Two posts at the joint end of a wafer washer's process frame hold up its top rail and locate the second frame, which is taken off for the goods lift and docked again on site. Each stands between a sill and the top rail, 603 mm above it, flush with the joint face of both, with 70 mm high mid rails meeting one or both of its sides from 142 mm up. The other frame brings two pins 462 mm apart, 589 mm above the sill and on the posts' centrelines; each has a nose 15.94 mm across and 6 mm long, then a 24 mm collar that must be drawn against the joint face by an M8 x 50 bolt from behind. One post may carry half of the machine's 750 kg; 80 are needed a year.

The post has to locate as well as carry. It is S235 tube, 70 x 40 x 4 mm, sawn to 603 mm. Half of 750 kg is 3,680 N, and the section through the pin's hole still has about 690 mm², so the stress there is only 5 MPa.

The wall at the joint has a 16 mm hole, which leaves the pin's nose 0.06 mm of play. The opposite wall has a 9 mm hole for the M8 bolt, whose head bears there and pulls the pin's collar against the post. The holes lie 14 mm below the post's top, where the weld to the top rail helps the walls to resist the bolt's squeeze. On the joint face this weld is ground flush, because the pin's 24 mm collar reaches to 2 mm below the post's top and would otherwise sit on the bead.

Both holes are made in the welded frame, and the large one is reamed. Drilled beforehand, they would move with the welding, and two pins 462 mm apart would not enter with so little play. Powder coating follows, with the reamed hole plugged: a coat of about 0.08 mm would narrow it by 0.16 mm, and the pin would not enter.

CAD program (CadQuery, mm):

```python
"""Dock post."""

import cadquery as cq

TIMBER = (250, 62, 112)
SILL_H = 50
FRAME_WALL = 4
SILL_Z = TIMBER[2]
FLOOR_Z = SILL_Z + SILL_H
FACE, DEPTH = 70, 40  # section of the end frames
TOP_RAIL_Z = 765
CLEARANCE = {3: 3.4, 4: 4.5, 5: 5.5, 6: 6.6, 8: 9}


def make_tube(size, wall):
    """A sawn length of rectangular tube."""
    w, h, length = size
    bore = (
        cq.Workplane("XY", origin=(wall, wall, 0))
        .box(w - 2 * wall, h - 2 * wall, length, centered=False)
        .edges("|Z")
        .fillet(wall / 2)
    )
    return cq.Workplane("XY").box(w, h, length, centered=False).edges("|Z").fillet(1.5 * wall).cut(bore)


DOCK_PIN_Z, DOCK_PIN_D = 751 - FLOOR_Z, 16

bolt_hole = (
    cq.Workplane("XZ", origin=(FACE / 2, 0, DOCK_PIN_Z))
    .circle(CLEARANCE[8] / 2)
    .extrude(-(DEPTH - 6))
)
pin_hole = (
    cq.Workplane("XZ", origin=(FACE / 2, DEPTH, DOCK_PIN_Z))
    .circle(DOCK_PIN_D / 2)
    .extrude(FRAME_WALL)
)

post = make_tube((FACE, DEPTH, TOP_RAIL_Z - FLOOR_Z), FRAME_WALL).cut(bolt_hole).cut(pin_hole)

result = post
```
